- Holds a folding knife on the edge of a trouser pocket, butt upward.
- Datum: the knife's pivot axis, on the outer face of the steel scale; x runs toward the nose, so the butt is at negative x.
- Two tapped M2 holes in the scale at (-65.4, -5.8) and (-61.4, -5.8). Screw heads are Ø3.5 x 1.2.
- Keep clear: a body screw's seat, Ø4.2 at (-70.3, -6.8), and the pivot's head, Ø6.8 at (0, 0).
- At most 6 mm may stand off the scale.
- Must slide over hems up to 3 mm thick, grip them, and spring back onto the scale when empty.
- The knife weighs up to 120 g.
- Sweat and washing; blue, like the handle.
- One per knife, 50,000 a year.

A thin part that must flex 3 mm and come back calls for spring strip: stainless 301, 0.8 mm thick and 7.5 mm wide, stamped and formed in one die. The inner bend radius is 4.8 mm, six thicknesses, as hard strip cracks in tight bends.

From its screwed base the clip climbs to a level arm 3.3 mm off the scale, which houses the hem. It then comes down to touch the scale, and its tip rises again to 3.3 mm to lead the hem in. Overall it stands 4.1 mm high and about 60 mm long.

From front screw to contact is 45 mm, so the stiffness is 3EI/L³ ≈ 2 N/mm. The free arm is bent 2.5° further than it sits, for about 3 N of preload. A 3 mm hem brings that to 9 N, and 9 × 45 N·mm gives some 720 MPa across the front screw hole, within hard strip's reach.

The end corners are rounded to 2.5 mm, and a thin blue film matches the handle.

The part in FreeCAD (millimetres):

```python
"""Pocket clip, drawn as it sits on the scale; the free arm is bent 2.5 degrees further toward the scale.

The origin is the middle of the butt end's underside, at (-68.2, -5.8) from the pivot; z points away from the scale.
"""

from math import cos, radians, sin, tan

import FreeCAD as App
import Part
from FreeCAD import Vector

SCREW_CLEAR_D = 2.2
CLIP_T, CLIP_W, CLIP_BEND_R, CLIP_END_R = 0.8, 7.5, 4.8, 2.5
CLIP_HOLES = (2.8, 6.8)
CLIP_BASE, CLIP_ARM = 9.6, 25
CLIP_THROAT = 3.3  # room for a pocket's hem under the whole arm, and under the lip
CLIP_RISE, CLIP_FALL, CLIP_LEAD = 35, 25, 25  # slopes up to the arm, down to the scale, and of the lip


def clip_ramp(slope, radius):
    """The straight that climbs to the clip's throat, together with bends whose radii add up to this one."""
    return (CLIP_THROAT - radius * (1 - cos(radians(slope)))) / sin(radians(slope))


CLIP_JOG_R = 2 * CLIP_BEND_R + CLIP_T
CLIP_BENDS = [(CLIP_RISE, clip_ramp(CLIP_RISE, CLIP_JOG_R)), (-CLIP_RISE, CLIP_ARM), (-CLIP_FALL, clip_ramp(CLIP_FALL, CLIP_JOG_R)),
              (CLIP_FALL + CLIP_LEAD, clip_ramp(CLIP_LEAD, CLIP_BEND_R + CLIP_T))]  # angle, straight after it

# ends of the straights along the underside: x, z, heading
joints = [(0, 0, 0), (CLIP_BASE, 0, 0)]
for angle, length in CLIP_BENDS:
    x, z, heading = joints[-1]
    chord = 2 * (CLIP_BEND_R + CLIP_T * (angle > 0)) * sin(radians(abs(angle) / 2))
    x += chord * cos(radians(heading + angle / 2))
    z += chord * sin(radians(heading + angle / 2))
    heading += angle
    joints.append((x, z, heading))
    joints.append((x + length * cos(radians(heading)), z + length * sin(radians(heading)), heading))

under = [Vector(x, -CLIP_W / 2, z) for x, z, _ in joints]
over = [Vector(x - CLIP_T * sin(radians(h)), -CLIP_W / 2, z + CLIP_T * cos(radians(h))) for x, z, h in joints]

# out along the underside, back along the top
turns = [angle for angle, _ in CLIP_BENDS]
profile = []
last = over[0]
for side, side_turns in ((under, turns), (over[::-1], [-turn for turn in turns[::-1]])):
    profile.append(Part.LineSegment(last, side[0]).toShape())
    profile.append(Part.LineSegment(side[0], side[1]).toShape())
    last = side[1]
    for turn, bend_end, run_end in zip(side_turns, side[2::2], side[3::2]):
        span = bend_end - last
        bulge = Vector(span.z, 0, -span.x) * (tan(radians(turn / 4)) / 2)
        middle = (last + bend_end) * 0.5 + bulge
        profile.append(Part.Arc(last, middle, bend_end).toShape())
        profile.append(Part.LineSegment(bend_end, run_end).toShape())
        last = run_end

clip = Part.Face(Part.Wire(profile)).extrude(Vector(0, CLIP_W, 0))
clip = clip.makeFillet(CLIP_END_R, [edge for edge in clip.Edges if abs(edge.Length - CLIP_T) < 1e-4])

holes = [Part.makeCylinder(SCREW_CLEAR_D / 2, 3 * CLIP_T, Vector(x, 0, -CLIP_T)) for x in CLIP_HOLES]

result = clip.cut(holes)
Part.show(result)
```
